- Reference side of a capacitance pressure cell: carries the fixed electrodes, closes a sealed vacuum and stops the diaphragm on overload. Datum: the face toward the diaphragm, on the axis; sizes in mm.
- Diaphragm: alumina, 38 across, 0.25 thick, free over 30. A fired glass rim seal, 0.025 thick, spaces it off. It rises 0.0041 at full scale and must be caught after 0.020 at 2.6 bar absolute.
- Electrodes: gold, a 6 disc and a ring from 24 to 24.75, under 0.005 of glass.
- Three 0.5 Kovar wires are brazed in from outside at (0, 0), (6, 0) and (3, 17), with a conducting path to the face.
- Getter at (0, −13.8), outside, under a 9 cap. Its 4 spring stands 2.5 deep in the plate, and it must pump the space over the diaphragm.
- Room air outside, 100 °C, vacuum tight.
- Oven bore 40.
- 3,000 a year.

Left free at 2.6 bar, the diaphragm would see up to 0.75 × 0.26 × (15 / 0.25)² = 702 MPa at its rim, and still over 400 with its stretching counted, which breaks alumina. So this plate has to catch it, and I use its face as the stop.

The plate is alumina, to expand with the diaphragm: pressed, fired and lapped. A 26 mm island and the rim outside 30 mm are lapped as one flat. The 25 µm seal, less the 5 µm film, then sets the 20 µm travel, whatever the plate's thickness. The island reaches 0.6 mm beyond the outer electrode.

Between island and rim runs a moat 1 mm deep. The getter's 1.2 mm hole opens into it, clear of the electrodes, from a 4.5 mm pocket that holds the spring.

Each wire sits in a 0.6 mm hole that ends on a shoulder 2 mm from the face. Only a metallised 0.3 mm hole goes on, so braze stays out of the gap.

The plate is 5 mm thick.

The part in build123d (millimetres):

```python
"""Upper plate. Island and rim are lapped as one flat; the island carries the fixed electrodes and stops the diaphragm"""

from build123d import *

CELL_D = 38
SPAN_D = 30
PLATE_T = 5
MOAT_D = 26
MOAT_H = 1
LEAD_HOLE = 0.6
LEAD_SEAT = 2
VIA_D = 0.3
LEADS = [(-3, 0), (0, 17), (3, 0)]  # middle electrode, diaphragm, reference ring
CRANK = 3
GETTER_Y = -13.8
POCKET_D = 4.5
POCKET_H = 2.5
UP = (Align.CENTER, Align.CENTER, Align.MIN)


def section(*corners):
    """Half section of a round piece, from (diameter, z) corners."""
    return Face(Wire.make_polygon([(d / 2, 0, z) for d, z in corners]))


def holes(places, d, z0=-150, z1=150):
    """Holes along Z in the piece that is being built; through unless heights are given."""
    with Locations(*[(x, y, z0) for x, y in places]):
        Cylinder(d / 2, z1 - z0, align=UP, mode=Mode.SUBTRACT)


feet = [(x + CRANK, y) for x, y in LEADS]
with BuildPart() as plate:
    revolve(section((0, 0), (MOAT_D, 0), (MOAT_D, MOAT_H), (SPAN_D, MOAT_H), (SPAN_D, 0), (CELL_D, 0), (CELL_D, PLATE_T), (0, PLATE_T)))
    holes(feet, VIA_D)
    holes(feet, LEAD_HOLE, LEAD_SEAT)  # each lead and its braze end on a shoulder, well back from the gap
    holes([(0, GETTER_Y)], 1.2)  # the getter pumps the reference chamber through the moat
    holes([(0, GETTER_Y)], POCKET_D, PLATE_T - POCKET_H)

result = plate.part
```
